Each foot of a small crawling robot is the flat underside of a servo case. The foot must hold the table when it rocks onto one end and slide when it rocks onto the other. Design the piece that makes one end hold.

- Underside: 40.4 x 20 mm, flat glass-filled nylon. Datum: its centre, x along the length.
- Leave at least 22 mm of the length bare at the sliding end.
- Stay within the 20 mm width. At the gripping end, on the negative side, there is room to x = -26 mm.
- With the foot nearly level, the bare end must still reach the table at a tilt of 6 degrees or less.
- Load: at most 3.6 N, the robot's whole weight, with the same force sideways.
- Smooth, dry indoor table.
- It is never taken off.
- The robot has six such feet; 60 are needed a year.

Grip on a smooth dry table asks for rubber, and a flat piece can be laser-cut from sheet without a die. I choose 2 mm EPDM, glued to the nylon.

Thickness and length work together. The pad covers the last 15 mm of the case and leaves 25.4 mm bare. With 2 mm under one end, the bare end comes down at a tilt of 2 / 25.4, about 4.5 degrees, inside the 6 allowed. A longer pad would steepen that and take away sliding length.

The width is 19.5 mm, so the rubber stays 0.25 mm inside each flank. The outer end has three rounded lobes and reaches 3.5 mm past the case, to x = -23.7 mm. The two inner corners and the notches between the lobes have a 1 mm radius.

Sideways load is small: 3.6 N over roughly 15 x 19.5 mm of glue is about 0.01 MPa.

The model, in CadQuery:

```python
"""Grip pad."""

import math
import cadquery as cq

CASE_L = 40.4
PAD_T, PAD_L, PAD_W, PAD_LOBES, PAD_R = 2, 18, 19.5, 3, 1
PAD_OVERHANG = 3


def make_grip_pad():
    lobe = PAD_W / PAD_LOBES
    lobe_x = -CASE_L / 2 - PAD_OVERHANG + lobe / 2
    lobe_r = (lobe + PAD_R) / 2
    pitch = lobe - PAD_R / 2
    end_x = lobe_x + PAD_L - lobe / 2
    notch_x = lobe_x - math.sqrt(lobe_r**2 - (pitch / 2) ** 2)

    pad = (
        cq.Workplane("XY")
        .moveTo(lobe_x, -PAD_W / 2)
        .lineTo(end_x, -PAD_W / 2)
        .lineTo(end_x, PAD_W / 2)
        .lineTo(lobe_x, PAD_W / 2)
        .threePointArc((lobe_x - lobe_r, pitch), (notch_x, pitch / 2))
        .threePointArc((lobe_x - lobe_r, 0), (notch_x, -pitch / 2))
        .threePointArc((lobe_x - lobe_r, -pitch), (lobe_x, -PAD_W / 2))
        .close()
        .extrude(-PAD_T)
    )
    return (
        pad.edges("|Z")
        .filter(lambda e: abs(e.Center().x - lobe_x) > PAD_R)
        .fillet(PAD_R)
    )


result = make_grip_pad()
```
